Design the pinion for the motor that turns our robot about its vertical axis.

Measure from the motor's mounting face, along the shaft.
- The shaft is 35 mm across and 60 long, with a 10 mm key and an M10 thread in its end.
- A 65 × 80 × 8 lip seal sits in the housing from 12 to 20. Behind it the housing narrows to a 70 mm bore as far as 34.
- The wheel has 106 teeth of module 2.5, from 81 to 101, with its axis 160 mm from the motor's.

Motor and pinion go in together, through the seal that is already there. The motor gives 28 N m, 70 at peak, and runs at up to 3,000 rpm both ways in grease. One per robot, 1,000 a year.

A centre distance of 160 mm with 106 teeth leaves 22 teeth for the pinion. Their tips are 60 mm across, so they pass through the 65 mm seal without touching its lip.

Peak torque puts 70 / 0.0275 = 2.5 kN on the teeth, both ways. I use 16MnCr5, hobbed and case-hardened. The teeth are 22 mm wide and cover the wheel's 20. Each is cut slightly thin, because hardening makes it grow and it is not ground afterwards.

The body is 65 mm across where the seal runs, with a ground surface and a 25° taper that leads the lip on. Between body and teeth it drops to 48 mm, just below the tooth roots, so the hob can run out.

The shaft's end bears on a shoulder at 60 mm. An M10 screw through the middle pulls the pinion home, its head sunk among the teeth. The keyway ends in a 43 mm relief, which gives the slotting tool room.

The model, in build123d:

```python
"""Swivel pinion."""

import math
from collections import namedtuple
from build123d import *

UP = (0, 0, 1)
Teeth = namedtuple("Teeth", "module count start end thinner", defaults=(0.05,))
Keyway = namedtuple("Keyway", "width reach start end")
Turned = namedtuple("Turned", "outside inside tapers neck", defaults=((), (), None))


def polar(radius, angle):
    return radius * math.cos(math.radians(angle)), radius * math.sin(math.radians(angle))


LEAD_IN = 0.5
NECK_RADIUS = 2  # in the corners of a round-cornered relief, which this pinion does without
MOTOR_SEAL = (65, 80, 8)
SWIVEL_TEETH = Teeth(2.5, 22, 81, 103)
MAIN_KEYWAY = Keyway(10, 20.8, 8, 56)
MAIN_BORE = [(35, 8, 55), (43, 55, 60)]
SWIVEL_PINION = Turned([(MOTOR_SEAL[0], 8, 62), (48, 62, 81), (60, 81, 103)], [*MAIN_BORE, (11, 60, 92), (18, 92, 103)], [62])  # the teeth pass clear through the seal


def outline(corners, plane=Plane.XY):
    """A polygon; a third number rounds that corner."""
    with BuildSketch() as sketch:
        add(Face(Wire.make_polygon([corner[:2] for corner in corners])))
        for x, y, radius in (corner for corner in corners if len(corner) == 3):
            fillet(sketch.vertices().sort_by_distance((x, y, 0))[0], radius)
    return plane * sketch.sketch.face()


def spin(profile, plane=Plane.XY, mode=Mode.ADD):
    """Revolves (radius, height) corners about the plane's normal."""
    section = Plane(plane.origin, x_dir=plane.x_dir, z_dir=-plane.y_dir)
    revolve(outline(profile, section), Axis(plane.origin, plane.z_dir), mode=mode)


def contour(lengths, tapers=()):
    """(radius, z) corners of stepped lengths, chamfered where a step is tall enough; a taper slopes by 25 degrees."""
    corners = []
    for k, (d, start, end) in enumerate(lengths):
        before, after = (d - lengths[n][0] if 0 <= n < len(lengths) else d for n in (k - 1, k + 1))
        r, long = d / 2, end - start > 4 * LEAD_IN
        (rise, lead), (drop, run) = ((round(0.03 * d, 1), round(0.065 * d, 1)) if z in tapers else (LEAD_IN, LEAD_IN) for z in (start, end))
        corners += [(r - rise, start), (r, start + lead)] if before >= 3 and long else [(r, start)]
        corners += [(r, end - run), (r - drop, end)] if after >= 3 and long else [(r, end)]
    return corners


def bore_contour(piece):
    """The same for the bores, which are chamfered at the piece's ends."""
    corners = []
    for d, start, end in piece.inside:
        corners += [(d / 2 + LEAD_IN, start), (d / 2, start + LEAD_IN)] if start == piece.outside[0][1] else [(d / 2, start)]
        corners += [(d / 2, end - LEAD_IN), (d / 2 + LEAD_IN, end)] if end == piece.outside[-1][2] else [(d / 2, end)]
    return corners


def spin_solid(corners, mode=Mode.ADD):
    spin([(0, corners[0][1]), *corners, (0, corners[-1][1])], mode=mode)


def turn(lengths, tapers=()):
    spin_solid(contour(lengths, tapers))


def turned(piece):
    turn(piece.outside, piece.tapers)
    if piece.inside:
        spin_solid(bore_contour(piece), Mode.SUBTRACT)
    if piece.neck:
        d, start, end = piece.neck
        spin([(d / 2, start, NECK_RADIUS), (d, start), (d, end), (d / 2, end, NECK_RADIUS)], mode=Mode.SUBTRACT)


def tooth_half_angle(module, count, radius, thinner):
    """Half the angle that an involute tooth of 20 degrees covers at a radius."""
    pressure = math.radians(20)
    local = math.acos(min(1, module * count / 2 * math.cos(pressure) / radius))
    return math.degrees((math.pi / 2 - thinner) / count + math.tan(pressure) - pressure - math.tan(local) + local)


def tooth_flank(module, count, tip, steps, thinner):
    """(radius, half angle) of a tooth at its root, and at even steps up its involute."""
    pitch = module * count / 2
    root = pitch - 1.25 * module
    foot = max(pitch * math.cos(math.radians(20)), root + 0.3 * module)
    flank = [(r, tooth_half_angle(module, count, r, thinner)) for r in (foot + (pitch + tip - foot) * k / steps for k in range(steps + 1))]
    return [(root, flank[0][1] + math.degrees(0.15 * module / root)), *flank]


def toothed(module, count, thinner):
    """A gear's outline, with a tooth on +x."""
    (root, heel), *flank = tooth_flank(module, count, module + 0.1, 2, thinner)
    edges = []
    for middle in (k * 360 / count for k in range(count)):
        rising, falling = ([polar(r, middle + way * half) for r, half in [(root, heel), *flank][::-way]] for way in (-1, 1))
        edges += [Edge.make_line(*rising[:2]), Edge.make_three_point_arc(*rising[1:]), Edge.make_line(rising[3], falling[0]),
                  Edge.make_three_point_arc(*falling[:3]), Edge.make_line(*falling[2:]), Edge.make_line(falling[3], polar(root, middle + 360 / count - heel))]
    return Wire(edges)


def hob(teeth):
    gaps = Face(Wire.make_circle(teeth.module * (teeth.count / 2 + 2)), [toothed(teeth.module, teeth.count, teeth.thinner)])
    extrude(Pos(0, 0, teeth.start) * gaps, amount=teeth.end - teeth.start, dir=UP, mode=Mode.SUBTRACT)


def keyway(slot):
    with Locations((0, 0, slot.start)):
        Box(slot.reach, slot.width, slot.end - slot.start, align=(Align.MIN, Align.CENTER, Align.MIN), mode=Mode.SUBTRACT)


blank = SWIVEL_PINION
slot = MAIN_KEYWAY
teeth = SWIVEL_TEETH

with BuildPart() as gear:
    turned(blank)
    keyway(slot)
    hob(teeth)

result = gear.part
```
